The stator core of an eight-pole servo motor is a bonded stack, 203.2 mm long, of one repeated sheet. Datum: the motor's axis.

- Rotor: 67.8 mm across its band, 3000 rpm.
- Twelve coils, one to a tooth, each of 19 turns of four 1.0 mm wires, laid by a needle 2.2 mm wide that enters from the bore. Slot insulation is 0.5 mm thick.
- Housing: bore 130 mm, shrunk on with 0.22 mm of interference. A groove at 60°, 5.4 mm wide with its floor at radius 66, sets the angle.
- End insulators: two 3 mm pegs at radius 61, at 15° and 165°, which are tooth centres.
- Low iron loss at full speed.
- 1.71 million sheets a year.

Four pole pairs at 50 turns a second make the flux alternate at 200 Hz, where eddy currents in thick sheet cost heat. I take 0.35 mm electrical steel, M270-35A. 570 sheets are 199.5 mm of iron, and bonding varnish fills the rest. At this number a progressive die is the only sensible process.

The bore is 69 mm, which leaves 0.6 mm to the rotor. Teeth are 10 mm wide. The flux in neighbouring teeth is 120 electrical degrees apart, so the yoke between them carries at most 1/√3 of a tooth's flux and needs about 5.8 mm; it has 6.1 mm at its thinnest, behind the slot's middle. The slot floor lies square to each tooth, so the coils stack evenly.

A 3 mm slot opening lets the needle through with 0.4 mm on each side. The 3.2 mm peg holes sit behind teeth, where the iron is deepest, and serve the die as pilots. A 5 mm tab reaches radius 65.8 and stays 0.2 mm off the groove's floor, so it sets the angle and nothing else.

The model, in CadQuery:

```python
"""Stator lamination."""

from math import cos, radians, sin, tan
import cadquery as cq

STATOR_FIT = 0.22  # the housing goes on at 200 C; running at 125 C it grows 0.16 more than the steel, and still grips
BORE = 130
TAB_W, TAB_H, TAB_ANGLE = 5, 0.8, 60  # clocks the laminations in an extruded groove, where the wall is thick
SHEET_T = 0.35
STATOR_D, STATOR_BORE = BORE + STATOR_FIT, 69
TEETH, TOOTH_W, SLOT_MOUTH, SLOT_FLOOR, SLOT_OPENING, SLOT_CORNER = 12, 10, 36.8, 57, 3, 0.5  # the floor is square to each tooth
HALF_PITCH = 180 / TEETH
PEG_R = 61
PEG_ANGLES = (15, 165)
PEG_HOLE = 3.2


def polar(r, angle):
    return r * cos(radians(angle)), r * sin(radians(angle))


def turned(angle, x, y):
    c, s = polar(1, angle)
    return x * c - y * s, x * s + y * c


def slot_outline(inset=0):
    """Round a slot that points along x, from one edge of its opening to the other, at this distance from the iron."""
    flank, mouth, floor = TOOTH_W / 2 + inset, SLOT_MOUTH + inset, SLOT_FLOOR - inset
    half = [
        (mouth, -SLOT_OPENING / 2),
        (mouth, flank / cos(radians(HALF_PITCH)) - mouth * tan(radians(HALF_PITCH))),
        turned(-HALF_PITCH, floor, flank),
    ]
    return half + [(floor / cos(radians(HALF_PITCH)), 0)] + [(x, -y) for x, y in half[::-1]]


SLOT = [(STATOR_BORE / 2 - 2, -SLOT_OPENING / 2), *slot_outline(), (STATOR_BORE / 2 - 2, SLOT_OPENING / 2)]

slot = (
    cq.Workplane("XY")
    .polyline(SLOT)
    .close()
    .extrude(SHEET_T)
    .edges("|Z")
    .edges("<Y or >Y")
    .fillet(SLOT_CORNER)
)

tab = (
    cq.Workplane("XY")
    .box(2 * TAB_H, TAB_W, SHEET_T, centered=(True, True, False))
    .translate((BORE / 2, 0, 0))
    .rotate((0, 0, 0), (0, 0, 1), TAB_ANGLE)
)

part = (
    cq.Workplane("XY")
    .circle(STATOR_D / 2)
    .circle(STATOR_BORE / 2)
    .pushPoints([polar(PEG_R, a) for a in PEG_ANGLES])
    .circle(PEG_HOLE / 2)
    .extrude(SHEET_T)
    .union(tab)
)
for i in range(TEETH):
    part = part.cut(slot.rotate((0, 0, 0), (0, 0, 1), i * 360 / TEETH))

result = part
```
